A hand-carried rack holds ten microplate shelves, and this part forms one side wall and the roof. Measure from the middle of the open front at floor level, x inward, z up. The shelves are 117 mm wide and take 3 mm rivets at x = 74 and 117.5, the lowest at z = 8, then every 29 mm. The back panel's outer face is at x = 128, with rivets 49.5 mm off the middle at z = 28, 115, 202 and 289. A handle stands on the roof's centreline on M4 screws at x = 16.5 and 112.5. Gripper fingers enter from the front and, over the first 36 mm, rise to z = 316.5. A full rack weighs up to 6 kg and is wiped with disinfectant. 200 a year.

Wiping with disinfectant points to stainless 304, and 200 a year to laser cutting and folding. Wall and roof are one 1 mm sheet, so one of the two long top corners is a fold and needs no weld.

The fingers set the height: a roof with its top at 319 mm has its underside at 318, 1.5 mm above them. The wall lies against the 117 mm shelves, which makes the rack 119 mm wide.

At the rear, wall and roof each turn in a 20 mm flange. The wall's flange takes the back panel's rivets. The flanges are mitred so that they do not overlap.

Each handle foot pulls about 30 N at the middle of the roof. The front one stands near the open edge, so I count on a strip of 40 mm beside its hole. Spanning 119 mm, it sees 890 N mm / 6.7 mm³ = 133 MPa, under the 215 MPa yield.

The model, in FreeCAD:

```python
"""Rack shell. One side and the roof."""

import FreeCAD as App
import Part
from FreeCAD import Vector

RACK_L, RACK_W, RACK_H, RACK_T, RACK_FLANGE = 129, 119, 319, 1, 20
SHELVES, SHELF_PITCH, SHELF_FIRST = 10, 29, 16
SHELF_RIVETS, RIVET_DROP, RIVET_HOLE = (74, 117.5), 8, 3.3
BACK_RIVETS = [(side * 49.5, 28 + 87 * k) for side in (-1, 1) for k in range(4)]
HANDLE_SPAN = 96
CLEARANCE = {2: 2.4, 2.5: 2.9, 3: 3.4, 4: 4.5, 5: 5.5, 6: 6.6}
UP = Vector(0, 0, 1)
RIGHT = Vector(1, 0, 0)
BACK = Vector(0, 1, 0)


def about(middle, size):
    return middle - size / 2, middle + size / 2


def hole(shape, points, way, d, depth):
    """Round holes in a face that looks along way."""
    return shape.cut([Part.makeCylinder(d / 2, depth, p, way * -1) for p in points])


def folded(start, corner, end, t=RACK_T, r=RACK_T):
    """The section of sheet that is folded square: start, corner and end are its outside."""
    u = (start - corner).normalize()
    v = (end - corner).normalize()
    middle = (u + v).normalize()
    centre = corner + (u + v) * (r + t)
    edges = [
        Part.LineSegment(start, centre - v * (r + t)),
        Part.Arc(centre - v * (r + t), centre - middle * (r + t), centre - u * (r + t)),
        Part.LineSegment(centre - u * (r + t), end),
        Part.LineSegment(end, end + u * t),
        Part.LineSegment(end + u * t, centre - u * r),
        Part.Arc(centre - u * r, centre - middle * r, centre - v * r),
        Part.LineSegment(centre - v * r, start + v * t),
        Part.LineSegment(start + v * t, start),
    ]
    return Part.Face(Part.Wire([e.toShape() for e in edges]))


def polygon(points):
    return Part.Face(Part.makePolygon(points + points[:1]))


def mitre(points):
    """A cutter through the rear flange, drawn in y and z."""
    return polygon([Vector(RACK_L - RACK_T, y, z) for y, z in points]).extrude(RIGHT * RACK_T)


HANDLE_FEET = [(x, 0) for x in about(RACK_L / 2, HANDLE_SPAN)]
SIDE_RIVETS = [(x, SHELF_FIRST - RIVET_DROP + k * SHELF_PITCH) for k in range(SHELVES) for x in SHELF_RIVETS]


def rack_wall(side):
    """A side with its mitred rear flange."""
    y, top, lap = side * RACK_W / 2, RACK_H - 2 * RACK_T - 0.5, side * (RACK_W / 2 - RACK_FLANGE)
    root = y - side * 2 * RACK_T
    wall = folded(Vector(0, y, 0), Vector(RACK_L, y, 0), Vector(RACK_L, lap, 0)).extrude(UP * top)
    wall = wall.cut(mitre([(root, top), (lap, top), (lap, top - abs(root - lap))]))
    wall = hole(wall, [Vector(x, y, z) for x, z in SIDE_RIVETS], BACK * side, RIVET_HOLE, RACK_T)
    rear = [Vector(RACK_L, p[0], p[1]) for p in BACK_RIVETS if p[0] * side > 0]
    return hole(wall, rear, RIGHT, RIVET_HOLE, RACK_T)


y, bend = RACK_W / 2, 2 * RACK_T
root, lap, top = y - bend - 0.5, y - RACK_FLANGE - 0.5, RACK_H - bend

roof = folded(Vector(0, y, RACK_H), Vector(0, -y, RACK_H), Vector(0, -y, top - 1))
shell = roof.extrude(RIGHT * (RACK_L - bend - 1))
flange = folded(
    Vector(RACK_L, -root, RACK_H - RACK_FLANGE),
    Vector(RACK_L, -root, RACK_H),
    Vector(0, -root, RACK_H),
)
shell = shell.fuse(flange.extrude(BACK * (2 * root)))
for side in (-1, 1):
    shell = shell.cut(mitre([
        (side * root, top),
        (side * root, RACK_H - RACK_FLANGE),
        (side * lap, RACK_H - RACK_FLANGE),
    ]))
shell = shell.fuse(rack_wall(-1)).removeSplitter()
shell = hole(shell, [Vector(x, y, RACK_H) for x, y in HANDLE_FEET], UP, CLEARANCE[4], RACK_T)

result = shell
Part.show(result)
```
